The control panel of a benchtop centrifuge needs a labelled, wipeable face that keeps drips and 70% ethanol off the keys behind it. It lies in a recess, seen from the front 38 mm high, 67.8 mm wide at the foot and 85.3 mm at the top (to sharp corners, which are then rounded to R4.5), whose floor is curved to R150 for 22 mm either side of the middle, then flat, with the upper corners rolled back at R40 along slanted lines. Measured from the panel's middle, a clear display pane of 43 × 17 mm lies on ledges and is held by this face, centred 3 mm up, and four keys stand 11.5 mm down, at 7 and 21 mm to each side, behind 12 × 9 mm openings; their tops are 0.1 to 0.3 mm behind the recess floor and travel 0.25 mm. Yearly need: 10,000.

A closed film covers the keys without a joint, so this is adhesive-backed PET, printed on the reverse, where wiping can't reach the print, and die-cut flat. The panel curves one way at a time, so flat film follows it without stretching.

The film is 0.15 mm thick. A finger has to push it in by up to 0.3 + 0.25 = 0.55 mm over a 12 × 9 mm opening, and at 0.3 mm it would be eight times as stiff in bending. Thin film also stays down at the rolled corners: its strain there is 0.15 / (2 × 40) = 0.2%, which the adhesive can hold.

Seen from the front, the outline is 37 mm high and 67 to 84 mm wide to sharp corners, or 82 mm overall once they are rounded to R4, a little smaller than the recess, so it can be placed by hand without an edge riding up. Only the display gets an opening, 40 × 14 mm. That leaves a border of 1.5 mm all round to which the pane is bonded.

The part in FreeCAD (millimetres):

```python
"""Overlay."""

import math
import FreeCAD as App
import Part
from FreeCAD import Vector

CROWN_R, CROWN_HALF, WING_FLAT, WING_FAN, WING_R = 150, 22, 8.5, 23, 40
PANEL_CORNERS, PANEL_ROUND = [(-33.5, -18.5), (33.5, -18.5), (42, 18.5), (-42, 18.5)], 4
FILM = 0.15
WINDOW_W = 40
WINDOW_H = 14
WINDOW_V = 3


def round_corners(block, radius):
    """Fillet the upright edges of a block."""
    return block.makeFillet(radius, [e for e in block.Edges if e.BoundBox.ZLength > 1])


CROWN = math.degrees(CROWN_HALF / CROWN_R)


def wing_place(side):
    """The frame in which a wing starts to roll, on the right (1) or the left (-1)."""
    crown_end = App.Placement(Vector(0, 0, 0), App.Rotation(Vector(0, 1, 0), side * CROWN), Vector(0, 0, -CROWN_R))
    return crown_end * App.Placement(Vector(side * WING_FLAT, 0, 0), App.Rotation(Vector(0, 0, 1), side * WING_FAN))


def rolled(radius, start, end, run_in, run_out, lift):
    """A block whose top rolls about Y between two angles from +Z, with a straight run at each end."""
    def on_roll(angle):
        a = math.radians(angle)
        return Vector((radius + lift) * math.sin(a), 0, (radius + lift) * math.cos(a) - radius)

    def along(angle):
        a = math.radians(angle)
        return Vector(math.cos(a), 0, -math.sin(a))

    p0, p1 = on_roll(start), on_roll(end)
    first = p0 - along(start) * run_in
    last = p1 + along(end) * run_out
    roll = Part.Arc(p0, on_roll((start + end) / 2), p1).toShape()
    rest = Part.makePolygon([p1, last, Vector(last.x, 0, -45), Vector(first.x, 0, -45), first, p0])
    face = Part.Face(Part.Wire([roll] + rest.Edges))
    return face.translated(Vector(0, -60, 0)).extrude(Vector(0, 120, 0))


def fascia(lift):
    """All that lies behind the panel's face, lifted by so much, in the panel's frame."""
    crown = rolled(CROWN_R, -CROWN, CROWN, 30, 30, lift)
    right = rolled(WING_R, 0, 50, 100, 30, lift).transformed(wing_place(1).toMatrix())
    left = rolled(WING_R, -50, 0, 30, 100, lift).transformed(wing_place(-1).toMatrix())
    return crown.common(right).common(left).removeSplitter()


corners = [Vector(x, y, -12) for x, y in PANEL_CORNERS]
panel = Part.Face(Part.makePolygon(corners + corners[:1])).extrude(Vector(0, 0, 24))
panel = round_corners(panel, PANEL_ROUND)

window = Part.makeBox(WINDOW_W, WINDOW_H, 15.5, Vector(-WINDOW_W / 2, WINDOW_V - WINDOW_H / 2, -5.5))
window = round_corners(window, 0.5)

overlay = panel.common(fascia(FILM)).cut(fascia(0)).cut(window)

result = overlay.removeSplitter()
Part.show(result)
```
